This part carries a small servo forklift on a classroom robot, indoors, 3,000 a year. Measure from the lift axis and the centre line. Its underside, 12.8 mm below the axis, rests on two M3 standoffs 8.2 mm behind the axis, 55 or 60 mm apart. On top sits a servo bracket with 2.6 mm locating holes at 12 ahead, 13.5 right and at 8 behind, 12 right, and with M3 nuts 8.2 right, at 11 ahead and 1.8 behind. On the left the part holds a pivot post with a 4.2 mm press-in shank, its shoulder 20 mm out and 18 mm above the axis, which a link pulls with about 1 N, or 16 N if the fork is blocked. A 19.5 mm disc turns about the axis, from 18.1 to 20.6 mm left. The 50 g payload hangs 86 mm ahead of the standoffs.

One sheet can be both floor and left cheek, so this is 1.5 mm aluminium 5052-H32, laser-cut with a single bend of 1.5 mm inside radius. At 3,000 a year that avoids a die.

Wings reach 35 mm to each side, enough for a screw flange over standoffs 60 mm apart. Their slots run from 26.5 to 31 mm off centre, which covers spacings of 53 to 62 mm.

The disc turns in the same layer as the cheek. The cheek is therefore cut away from 12 mm ahead of the axis, 2.25 mm clear of the rim, and reaches back above the disc to a lug round the post.

Two holes reamed to 2.48 mm grip 2.5 mm dowels, which locate the bracket. The screws pass through 3.3 mm holes and could not do that. The post's and dowels' holes are made in one jig after bending, so that the bend's error doesn't shift the pivot against the bracket. Further slots and two spare holes fill the floor.

The part in OpenSCAD (millimetres):

```openscad
// Baseplate. Its underside lies on z = 0, and the lift axis runs AXIS_H above x = 0; y = 0 is the centre line, -x is ahead and -y is left.

$fn = 96;
eps = 0.01;

T = 1.5;  // all sheet
BEND_R = 1.5;  // inside radius, the least for 5052-H32
BEND = BEND_R + T;  // from a sheet's outer face to the start of its bend
M3_HOLE = 3.3;
PRESS_HOLE = 4.2;  // takes the shank of an M3 broaching standoff or self-clinching nut
DOWEL_SEAT = 2.48;
PIVOT_RISE = 18;  // from the servo's axis up to the pivot post
HALF_W = 20;  // from the centre line to the cheek's outer face
LUG_R = 5;  // sheet round each pivot
AXIS_H = 12.8;  // the servo's axis, which is the lift axis, above the underside
FRONT_X = -23.5;
CHEEK_SLOPE = 40;
CHEEK_KNEE_R = 2;
HORN_ROOM_R = 12;  // the left cheek is cut away round the horn
REAR_X = 12;
WING_FRONT_X = -9.5;
WING_ROOT_Y = 22.2;
WING_TIP_X = 5.4;
WING_TIP_Y = 35;
WING_CORNER = 2.5;
NOTCH_W = 8;
NOTCH_DEPTH = 5.5;
NOTCH_R = 2.5;
SPARE_X = -20.7;  // spare holes by the front edge
SPARE_Y = 8.2;
SLOT_W = 3.4;
FRONT_SLOT_X = -11;
SLOT_PITCH = 6.4;
FRONT_SLOT_Y = [-9, 2.5];  // its right end lies under the servo base
SLOT_INNER_Y = [5, 13.5];  // inner ends of the paired slots
SLOT_OUTER_Y = [19, 24];
MOUNT_X = FRONT_SLOT_X + 3 * SLOT_PITCH;
MOUNT_SLOT_Y = [26.5, 31];  // the right wing mirrors the left
BASE_SCREW_Y = 8.2;  // two screws from below, in round holes, hold the servo base down
BASE_SCREW_X = [FRONT_SLOT_X, FRONT_SLOT_X + 2 * SLOT_PITCH];
DOWELS = [[-12, 13.5], [8, 12]];  // they locate the servo base, and with it the servo's axis against the pivot post
RELIEF = 1.5;  // beside the bends
CORNER_R = 1;  // beside the bends, and on small corners

function unit(v) = v / norm(v);
function xy(c) = [c[0], c[1]];
function reverse(list) = [for (i = [len(list) - 1 : -1 : 0]) list[i]];
function left(corners) = [for (c = corners) [c[0], -c[1], c[2]]];

// Points of the arc that rounds corner p between its neighbours a and b.
function fillet(a, p, b, r) =
    let (
        u = unit(a - p),
        v = unit(b - p),
        half = acos(u * v) / 2,
        centre = p + unit(u + v) * r / sin(half),
        start = p + u * r / tan(half) - centre,
        from = atan2(start[1], start[0]),
        sweep = (180 - 2 * half) * sign(cross(p - a, b - p)),
        n = ceil($fn * abs(sweep) / 360)
    )
    [for (i = [0 : n]) centre + r * [cos(from + sweep * i / n), sin(from + sweep * i / n)]];

// A flat shape through corners [x, y] or [x, y, radius].
module outline(corners) {
    n = len(corners);
    polygon([
        for (i = [0 : n - 1])
            let (c = corners[i])
            each len(c) == 3
                ? fillet(xy(corners[(i + n - 1) % n]), xy(c), xy(corners[(i + 1) % n]), c[2])
                : [c]
    ]);
}

module slot(x, y0, y1) {
    hull()
        for (y = [y0, y1])
            translate([x, y]) circle(d = SLOT_W);
}

// A quarter bend along x that joins the floor to the left cheek, with a sliver inside each sheet.
module bend(length) {
    translate([FRONT_X, BEND - HALF_W, BEND])
        rotate([90, 0, 90])
            linear_extrude(length) {
                intersection() {
                    difference() {
                        circle(BEND);
                        circle(BEND_R);
                    }
                    translate([-BEND, -BEND]) square(BEND);
                }
                translate([0, -BEND]) square([eps, T]);
                translate([-BEND, 0]) square([T, eps]);
            }
}

// Height above the servo's axis of the cheeks' sloping edge, which touches the upper lug.
function cheek_slope(x) = PIVOT_RISE + LUG_R / cos(CHEEK_SLOPE) + x * tan(CHEEK_SLOPE);

module baseplate_floor() {
    edge = HALF_W - BEND;
    wing = [
        [WING_FRONT_X, WING_ROOT_Y, CORNER_R],
        [WING_TIP_X, WING_TIP_Y, CORNER_R],
        [REAR_X - WING_CORNER, WING_TIP_Y, CORNER_R],
        [REAR_X, WING_TIP_Y - WING_CORNER, CORNER_R]
    ];
    notch = [
        [FRONT_X + NOTCH_DEPTH, NOTCH_W / 2, NOTCH_R],
        [FRONT_X, NOTCH_W / 2, NOTCH_R]
    ];
    relief = [
        [-HORN_ROOM_R, -edge],
        [-HORN_ROOM_R, RELIEF - edge, CORNER_R],
        [WING_FRONT_X, RELIEF - edge, CORNER_R]
    ];
    difference() {
        outline(concat(
            [[FRONT_X, -edge]], relief, left(wing), reverse(wing),
            [[WING_FRONT_X, edge, CORNER_R], [FRONT_X, edge, CORNER_R]],
            reverse(notch), left(notch)
        ));
        for (y = [SPARE_Y, -SPARE_Y])
            translate([SPARE_X, y]) circle(d = M3_HOLE);
        for (x = BASE_SCREW_X)
            translate([x, BASE_SCREW_Y]) circle(d = M3_HOLE);
        slot(FRONT_SLOT_X, FRONT_SLOT_Y[0], FRONT_SLOT_Y[1]);
        for (side = [1, -1]) {
            for (k = [0, 1])
                slot(FRONT_SLOT_X + (k + 1) * SLOT_PITCH, side * SLOT_INNER_Y[k], side * SLOT_OUTER_Y[k]);
            slot(MOUNT_X, side * MOUNT_SLOT_Y[0], side * MOUNT_SLOT_Y[1]);
        }
        for (p = DOWELS)
            translate(p) circle(d = DOWEL_SEAT);
    }
}

// About the servo's axis.
module left_cheek() {
    foot = BEND - AXIS_H;
    under = PIVOT_RISE - LUG_R;
    difference() {
        outline([
            [FRONT_X, foot],
            [-HORN_ROOM_R, foot],
            [-HORN_ROOM_R, under, HORN_ROOM_R],
            [LUG_R, under, LUG_R - 0.5],
            [LUG_R, cheek_slope(LUG_R), LUG_R],
            [FRONT_X, cheek_slope(FRONT_X), CHEEK_KNEE_R]
        ]);
        translate([0, PIVOT_RISE]) circle(d = PRESS_HOLE);
    }
}

union() {
    linear_extrude(T) baseplate_floor();
    bend(-HORN_ROOM_R - FRONT_X);
    translate([0, T - HALF_W, AXIS_H])
        rotate([90, 0, 0])
            linear_extrude(T) left_cheek();
}
```
